- In a drone's parachute canister, gas from a generator drives this part up the tube, and it throws out the packed canopy.
- The tube is aluminium, with a 58.4 mm bore. Heights are from the generator's base plate, on which the part rests.
- The generator stands 26 mm above that plate and is 36 mm across.
- A 2 mm drain hole in the tube's wall, centred at 32.5 mm, lets water out of the canopy's room. That water must not reach the generator.
- Hot gas must not reach the fabric.
- The canopy lies directly on top; keep the part under 40 mm high.
- It may wait for years in damp air, from -10 to 40 °C, and then must slide at once.
- One to an aircraft, 50 a year.

It must slide at once after years of waiting, so I turn it from acetal, which neither rusts nor sticks to aluminium. At about 26 g it takes little of the gas's energy.

The shape is a cup with its skirt toward the gas. The skirt surrounds the generator, so guiding length costs no canopy room: 34 mm of length with 0.3 mm of play each side limits tilt to about 1°. The 3 mm crown lies 5 mm above the generator.

A 54 × 2.5 mm O-ring keeps gas below and damp above. Its groove leaves 2 mm to the tube, a squeeze of one fifth, and the ring fills 78% of it. Dry rubber would stick to the tube over the years, so the ring is EPDM and goes in with a thin film of silicone grease; mineral grease would swell it. The groove ends at 30 mm, below the drain hole, so water leaves before it meets the generator.

The skirt is 1.6 mm thick. Above 23 mm the bore narrows, to keep 2 mm of wall behind the groove.

The model, in OpenSCAD:

```openscad
// Ejector piston. Its skirt points to the gas; crown and O-ring keep the gas off the canopy, and damp off the generator

$fn = 180;

THIN_WALL = 0.8;  // of arms, legs, braces, boom and canister
CAN_D = 60;
CAN_WALL = THIN_WALL;
PISTON_H = 34;
PISTON_PLAY = 0.3;
PISTON_CROWN = 3;
PISTON_SKIRT = 23;
PISTON_WALL = 1.6;
PISTON_GLAND = 2;
PISTON_GROOVE_W = 3.15;
PISTON_LAND = 4;

CAN_BORE = CAN_D - 2 * CAN_WALL;
PISTON_D = CAN_BORE - 2 * PISTON_PLAY;
PISTON_ROOT_D = CAN_BORE - 2 * PISTON_GLAND;
PISTON_BORES = [PISTON_D - 2 * PISTON_WALL, PISTON_ROOT_D - 4];
PISTON_GROOVE = [PISTON_H - PISTON_LAND - PISTON_GROOVE_W, PISTON_H - PISTON_LAND];

// Revolves a profile of (radius, z) about z.
module spun(profile) {
    rotate_extrude() polygon(profile);
}

module piston() {
    r = PISTON_D / 2;
    root = PISTON_ROOT_D / 2;
    roof = PISTON_H - PISTON_CROWN;
    skirt = PISTON_BORES[0] / 2;
    belt = PISTON_BORES[1] / 2;
    low = PISTON_GROOVE[0];
    high = PISTON_GROOVE[1];

    spun([
        [skirt, 0], [r - 0.5, 0], [r, 0.5],
        [r, low], [root, low], [root, high], [r, high],
        [r, PISTON_H - 0.5], [r - 0.5, PISTON_H], [0, PISTON_H],
        [0, roof], [belt, roof], [belt, PISTON_SKIRT], [skirt, PISTON_SKIRT]
    ]);
}

piston();
```
